The hand of a humanoid tilts on a small cross, and two push rods move it. This piece ties the hand to both.

Datum: the wrist's middle; z up the forearm, x toward the back of the hand.
- Cross: 9.1 mm wide in x, 7.3 in y, reaching z = -5.5. The hand swings ±35° on its 3 x 14 mm pin, which lies along x at z = -2 and must sit tight in your piece.
- Forearm: it ends in two tines, 8 mm wide in x, from y = ±3.7 out to ±7.3. Between them the cross, and the hand with it, rolls ±50° about y at z = 2.
- Push rods: two M3 ball studs at x = 12, z = 0, on faces at y = ±3.5. Their threads are 3.3 mm long. Each rod gives 250 N, either way.
- Palm: a flat at x = 7.5 from z = -16.5 to a step at -27.7. Two M3 screws come through it at z = -19.2 and -25.1.

A sleeve of 20 mm inner radius must slide over everything at assembly. The hand carries 3 kg. 200 a year.

All the interfaces lie in one flat 7 mm slab, since the studs' faces are 7 mm apart. So I mill the outline from 7075-T6 and drill from two sides.

The slot is 9.2 mm wide, which leaves the cross 0.05 mm a side. Its floor is at z = -11. The cross's lower corners swing within about 5 mm of the pin, to z = -7, so they stay clear at any tilt. The pin's hole is 0.02 mm under size and grips it on both sides of the slot.

The forearm's tines need more room. At 50° of roll their flank crosses the slot's side at z = 0.6, where a square corner would stand at 3.2 on the horn and at 1.5 on the other side. Such corners pass between the tines only while the hand is straight on its pin: past about 20° of roll toward the horn, 3° of swing would jam them. So the slot's mouth is bevelled from x = 4.6, z = 0.5 to x = 7.9, z = 3.2, and from x = -4.6, z = 0.5 to x = -6, z = 1.5. At full roll the bevels lie at least 0.1 mm under the flank, and an edge that swings toward a tine sinks further. That leaves 1 mm over the pin's hole.

A horn reaches out to x = 15.2 for the studs. Both screw into one M3 hole from opposite sides. With 250 N on each, the hand gets 2 x 250 x 0.012 = 6 N m about y.

The foot lies on the palm's flat and butts on its step. The horn's corner is 15.6 mm from the middle, well inside the 20 mm sleeve.

The part in build123d (millimetres):

```python
"""Wrist fork. Fork and horn of the wrist; slim enough for the sleeve to pass over it."""

import math
from build123d import *

PRESS = 0.02
WRIST_OFFSET = 2
WRIST_LEVER = 12
CUT = Mode.SUBTRACT
PLANES = {"x": Plane.YZ, "y": Plane.XZ, "z": Plane.XY}  # sketches in (y, z), (x, z) and (x, y)


def level(axis, at):
    """The sketch plane across an axis, at that coordinate."""
    return PLANES[axis].offset(-at if axis == "y" else at)


def outline(corners, inset=0.0):
    """A face through corners (u, v) or (u, v, radius), drawn in by inset all round. A negative radius is a chamfer."""
    points = [Vector(*c[:2]) for c in corners]
    hand = math.copysign(1, sum(a.cross(b).Z for a, b in zip(points, points[1:] + points[:1])))
    turns = []
    for k, point in enumerate(points):
        into, away = (point - points[k - 1]).normalized(), (points[(k + 1) % len(points)] - point).normalized()
        bend = math.atan2(into.cross(away).Z, into.dot(away))
        left = Vector(0, 0, 1).cross(into + away).normalized()
        point += left * (hand * inset / math.cos(bend / 2))
        size = corners[k][2] if len(corners[k]) > 2 else 0
        radius = max(size - inset * hand * math.copysign(1, bend), 0.5) if size > 0 else 0
        reach = radius * abs(math.tan(bend / 2)) if radius else -size
        middle = point + left * math.copysign(radius / math.cos(bend / 2) - radius, bend) if radius else None
        turns.append((point - into * reach, middle, point + away * reach))
    edges = []
    for (a, middle, b), following in zip(turns, turns[1:] + turns[:1]):
        if (b - a).length > 1e-6:
            edges.append(Edge.make_line(a, b) if middle is None else Edge.make_three_point_arc(a, middle, b))
        if (following[0] - b).length > 1e-6:
            edges.append(Edge.make_line(b, following[0]))
    return Face(Wire(edges))


def prism(axis, start, end, sketch, inset=0.0):
    """A sketch (a face, or its corners) extruded along an axis from start to end."""
    face = sketch if isinstance(sketch, Face) else outline(sketch, inset)
    return Solid.extrude(level(axis, start) * face, level(axis, end).origin - level(axis, start).origin)


def rod(axis, start, end, diameter, at=(0, 0)):
    return prism(axis, start, end, Pos(*at) * Face(Wire.make_circle(diameter / 2)))


def holes(axis, start, end, diameter, places=((0, 0),), frame=Location()):
    add([frame * rod(axis, start, end, diameter, at) for at in places], mode=CUT)


FORK_SCREWS, FORK_END = [(0, -19.2), (0, -25.1)], -27.7

with BuildPart() as piece:
    add(prism("y", -3.5, 3.5, [(-7.5, 1.5), (-6, 1.5), (-4.6, 0.5), (-4.6, -11, 3.2), (4.6, -11, 3.2), (4.6, 0.5), (7.9, 3.2), (15.2, 3.2, 3), (15.2, -3.2, 3), (7.5, -9, 4),
                               (7.5, FORK_END), (-2, FORK_END), (-7.5, -14)]))  # the slot's mouth is bevelled to clear the forearm's tines
    holes("x", -8, 7.8, 3 - PRESS, [(0, -WRIST_OFFSET)])
    holes("y", -4, 4, 3, [(WRIST_LEVER, 0)])
    holes("x", -8, 7.5, 3, FORK_SCREWS)

result = piece.part
```
